A jeweller's hand clamp has two of these levers, which rock on an M4 screw at mid-length; 40,000 are needed a year, at 50 g or less each. Measured from the screw's axis, a steel strap 11 mm wide and 0.8 mm thick wraps the lever's back at an inside radius of 15.18 mm, centred 5.3 mm out, and a spring presses on the lever's inner face, 5.3 mm out, with two flat prongs, 2.1 mm wide, 2.5 mm long and 16 mm apart, set 5.35 mm toward the filing end. Each end carries a 2 mm lining, 15.6 mm long, whose tip is 75.6 mm from the screw; its face stands 4.1 mm from the clamp's middle plane at the inner end and opens 3° toward the tip. One end needs a 20 mm straight edge for a file, the other must let tools round a ring. The linings push outward with 300 N at one tip and 380 N at 60 mm on the other side. It is held in the fist.

Beech keeps the lever near 40 g; aluminium of the same shape would weigh about 150 g. The strap wants a round back, so the jaw is half of a turned barrel, and two blanks turned face to face give a pair.

The groove is 15.2 mm in radius and 10.9 mm wide, a light press fit for the strap. Its width lies along the grain, where wood hardly moves. The neck left there carries 300 × 76 = 22,800 N·mm, which is 34 MPa in compression, against about 50 MPa for beech.

The steps for the linings are 0.8 mm deep at the shoulder, which brings a 2 mm lining's face to 5.3 + 0.8 − 2 = 4.1 mm. They slope 3° and are open at the sides, so that a router cutter runs through. The 2 mm prong holes are 3 mm deep, to clear the tips.

The filing end keeps 23 mm of straight edge between 1 mm corners. The other end has 8 mm corners.

The part in CadQuery (millimetres):

```python
"""Jaw, lying along y with the flat filing end at -y. x = 0 is its inner face, 5.3 mm out from the screw's axis.
The pads are its linings, the saddle is the spring with the prongs."""

from math import cos, radians, sin
import cadquery as cq

ARM = 75                  # pivot to either tip
WAIST_R = 16.8
END_R = 12.5              # before the ends are rounded
SIDE_BOW = 350            # radius of the barrel's outline
DOME_ROUND = 8
EDGE_ROUND = 1
EDGE_BREAK = 0.5
GROOVE_R = 15.2
STEP_L = 15
STEP_DEPTH = 0.8          # at its shoulder
STEP_SLOPE = 3            # degrees: the pads at one end lie flat on a wedge driven between them, with a ring 4 to 5 wide held at the other
PRONG_HOLE, PRONG_HOLE_DEPTH = 2, 3
PAD_T = 2
STRAP_W = 11
BITE = 0.1                # of the strap between the groove's shoulders, and of the saddle's prongs in their holes
SADDLE_T = 0.3
PRONG_PITCH = 16
GROOVE_W = STRAP_W - BITE
LEG_Y = -STRAP_W / 2                                                         # outside of the saddle's upright leg
PRONG_Y = LEG_Y + SADDLE_T / 2


def barrel_outline():
    """Half section of the turning: x is the radius."""
    shoulder = GROOVE_W / 2
    outline = (
        cq.Workplane("XY")
        .moveTo(0, -ARM)
        .lineTo(0, ARM)
        .lineTo(END_R, ARM)
        .radiusArc((WAIST_R, shoulder), SIDE_BOW)
        .lineTo(GROOVE_R, shoulder)
        .lineTo(GROOVE_R, -shoulder)
        .lineTo(WAIST_R, -shoulder)
        .radiusArc((END_R, -ARM), SIDE_BOW)
        .close()
        .val()
    )
    return (
        cq.Sketch()
        .face(outline)
        .vertices(cq.selectors.NearestToPointSelector((END_R, ARM, 0)))
        .fillet(DOME_ROUND)
        .reset()
        .vertices(">X")
        .fillet(EDGE_ROUND)
        .reset()
        .vertices(cq.selectors.NearestToPointSelector((END_R, -ARM, 0)))
        .fillet(EDGE_ROUND)
        .reset()
    )


def step_plane(end):
    """Floor of the step at the dome (end = 1) or the flat end (-1): origin at its shoulder, y toward the tip, z out of the wood."""
    slope = radians(STEP_SLOPE)
    return cq.Plane(
        origin=(STEP_DEPTH, end * (ARM - STEP_L), 0),
        xDir=(0, 0, end),
        normal=(-cos(slope), end * sin(slope), 0),
    )


jaw = (
    cq.Workplane("XY")
    .placeSketch(barrel_outline())
    .revolve(360, (0, 0, 0), (0, 1, 0))
    .intersect(cq.Workplane("YZ").rect(3 * ARM, 3 * ARM).extrude(ARM))
    .faces("<X")
    .edges()
    .chamfer(EDGE_BREAK)
)

for end in (1, -1):
    step = cq.Workplane(step_plane(end)).box(
        2 * WAIST_R, 2 * STEP_L, PAD_T, centered=(True, False, False)
    )
    jaw = jaw.cut(step)

jaw = (
    jaw.copyWorkplane(cq.Workplane("ZY", origin=(0, PRONG_Y, 0)))
    .rarray(PRONG_PITCH, 1, 2, 1)
    .hole(PRONG_HOLE, PRONG_HOLE_DEPTH)
)

result = jaw
```
